A cover is wanted for the open side of a pool cleaner's wheel, to hide the axle screw and keep leaves out. It must push in by hand and come off with a screwdriver blade when the wheel is removed.

Take the wheel's axis and the outer face of its web as datum. The rim's bore is 126.6 mm and its edge stands 17.5 mm above the web. Three lugs, 12 mm wide and 120° apart, reach 1.3 mm into the bore, with undersides 15.1 mm up and tops sloped at about 45° to lead the cap in. In the middle a 19 mm hub, a washer and a screw head rise to 9.2 mm.

The tyre stands 19 mm above the web and scrapes along pool walls, so stay below it. There is no other load. Chlorinated water and strong sun; 40,000 a year.

With no load but the snap, a thin shell is enough: 2 mm of ASA, which keeps its colour in the sun.

The skirt stands on the web and is 15 mm high, so it sits under the lugs with 0.1 mm of play and does not rattle. Its upper edge is 125.5 mm across and the lugs leave 124, so each holds it by 0.75 mm. The foot is wider, 126.1 mm, so the shell gives by 1.05 mm at each lug as it is pushed in.

The face is dished. A domed middle rises to 13.5 mm and clears the screw head by 2.3 mm inside. Round it runs a groove about 6.5 mm below the rim, which stiffens the face. Its outer flank is thinner than the rest, 1.4 mm at the least. The whole cap stays 4 mm below the tyre, so walls do not touch it.

A 10 mm notch in the edge, midway between two lugs, takes the screwdriver. The cap has no undercut and leaves a plain two-part mould.

The model, in build123d:

```python
"""Hub cap. z runs outward along the wheel's axis; the outer face of the web, the brief's datum, lies at z = 11."""

import math
from build123d import *

THICK = 3
DRAFT = 1
RIM_BORE = 63.3
WEB_Z = 8
CAP_Z = 26
CAP_LUGS = 3


def slope(angle):
    return math.tan(math.radians(angle))


def pad(w, l, r, root, tip, at=(0, 0), draft=DRAFT, plane=Plane.XY):
    """A rib, block or pocket with corners of radius r: w by l at its tip, wider at its root."""
    more = abs(tip - root) * slope(draft)
    with BuildPart() as part:
        with BuildSketch():
            RectangleRounded(w + 2 * more, l + 2 * more, r + more) if r else Rectangle(w + 2 * more, l + 2 * more)
        extrude(amount=abs(tip - root), taper=draft)
    return part.solid().moved(Location(plane) * Location((*at, root), (0 if tip > root else 180, 0, 0)))


def cap_body(wall=0):
    r, floor = RIM_BORE - 0.55 - wall, WEB_Z + THICK - wall
    with BuildPart() as cap:
        with BuildSketch(Plane.XZ) as section:
            with BuildLine():
                Polyline((0, 24.5 - wall), (0, floor), (r + 0.3, floor), (r, CAP_Z - 1.3 * wall), (r - 1.5, CAP_Z - 1.3 * wall), (48, 19 - wall), (44 - wall / 3, 22 - wall))
                TangentArc((0, 24.5 - wall), (44 - wall / 3, 22 - wall), tangent=(1, 0))
            make_face()
            fillet([v for v in section.vertices() if 40 < v.X < 50], 3)
        revolve(axis=Axis.Z)
    return cap.solid()


with BuildPart() as cap:
    add(cap_body())
    add(cap_body(2), mode=Mode.SUBTRACT)
    add(pad(10, 10, 1, CAP_Z + 1, CAP_Z - 4.5, (RIM_BORE, 0)).rotate(Axis.Z, 180 / CAP_LUGS), mode=Mode.SUBTRACT)  # to prise it off

result = cap.part
```
